Where two 25 mm slotted rails cross on a vacuum take-out tool, this part lies between them and ties them together. Each rail must still slide once loosened, and stay square to the other meanwhile.

The datum is the crossing point on the lower rail's top face. The lower rail runs along x and the upper one along y. Their slots are 7 mm wide, with lips 2.2 mm thick. Use our stock M5 × 10 cap screws, with heads 8.5 mm across, and nuts 14 mm long whose thread runs from 0.7 to 6.7 mm inside the rail.

A base plate under the lower rail ends at y = +20 and blocks any key from below short of that. All screws must be reachable with both rails in place. At 3 g the upper rail lifts with about 40 N, and a setter's push can add 12 Nm. Yearly need: 240.

Reach decides the shape. The lower rail's two screws go in from above at x = ±18, where their heads clear the upper rail's side by 1.25 mm. The upper rail's screw has to come from below, so I give the plate a tail and put it at y = 26. Its head then passes the base plate's edge by 1.75 mm.

The plate is 4 mm thick, which leaves 6 mm of each screw for the rail, 5.3 mm of it in the nut. A key on each face, 6.6 mm wide and 2 mm high, runs in the slot and keeps the rails square. The keys end 0.2 mm short of the nuts and so keep those from turning while they enter.

It is milled from 6061-T6, one face and the outline first, then the other face, and tumbled. A 6 mm radius eases the tail's root. The tail's bending under the 12 Nm push is still to be tested.

The part in CadQuery (millimetres):

```python
"""Cross connector. Lies between two rails; a key in each rail's slot guides it while it is set. Two screws go down into the lower rail,
and one goes up through the tail, at +y, where a straight driver passes the base plate's edge. The nuts are started on their
screws beforehand, and the keys' ends hold them square while they enter the slots."""

import cadquery as cq

M5_CLEAR = 5.5
GRIP = 4  # metal under the head of an M5 rail screw
CROSS, CROSS_TIP, CROSS_SCREW = 48, 9, 18
TAIL_SCREW, TAIL_END, TAIL_W, TAIL_R = 26, 32, 13, 6  # the upper rail's screw stands outside the base plate's edge
KEY_W, KEY_H, KEY_CHAMFER, KEY_PLAY = 6.6, 2, 0.5, 0.2
NUT_L = 14
LOWER_KEY_L, UPPER_KEY_L = (2 * (screw - KEY_PLAY) - NUT_L for screw in (CROSS_SCREW, TAIL_SCREW))
TAIL_ROOT = (CROSS + CROSS_TIP - TAIL_W) / 2
CROSS_HALF = [(CROSS_TIP / 2, -CROSS / 2), (CROSS / 2, -CROSS_TIP / 2), (CROSS / 2, CROSS_TIP / 2), (TAIL_W / 2, TAIL_ROOT), (TAIL_W / 2, TAIL_END)]
CROSS_OUTLINE = CROSS_HALF + [(-x, y) for x, y in CROSS_HALF[::-1]]
CROSS_HOLES = [(CROSS_SCREW, 0), (0, TAIL_SCREW), (-CROSS_SCREW, 0)]

plate = (
    cq.Workplane("XY")
    .polyline(CROSS_OUTLINE)
    .close()
    .extrude(GRIP)
    .edges("|Z")
    .edges(">>Y[-2]")
    .fillet(TAIL_R)
    .faces(">Z")
    .workplane(origin=(0, 0, GRIP))
    .pushPoints(CROSS_HOLES)
    .hole(M5_CLEAR)
)
lower_key = cq.Workplane("XY").rect(LOWER_KEY_L, KEY_W).extrude(-KEY_H)
upper_key = cq.Workplane("XY", origin=(0, 0, GRIP)).rect(KEY_W, UPPER_KEY_L).extrude(KEY_H)

result = (
    plate.union(lower_key)
    .union(upper_key)
    .faces("<Z or >Z")
    .edges()
    .chamfer(KEY_CHAMFER)
)
```
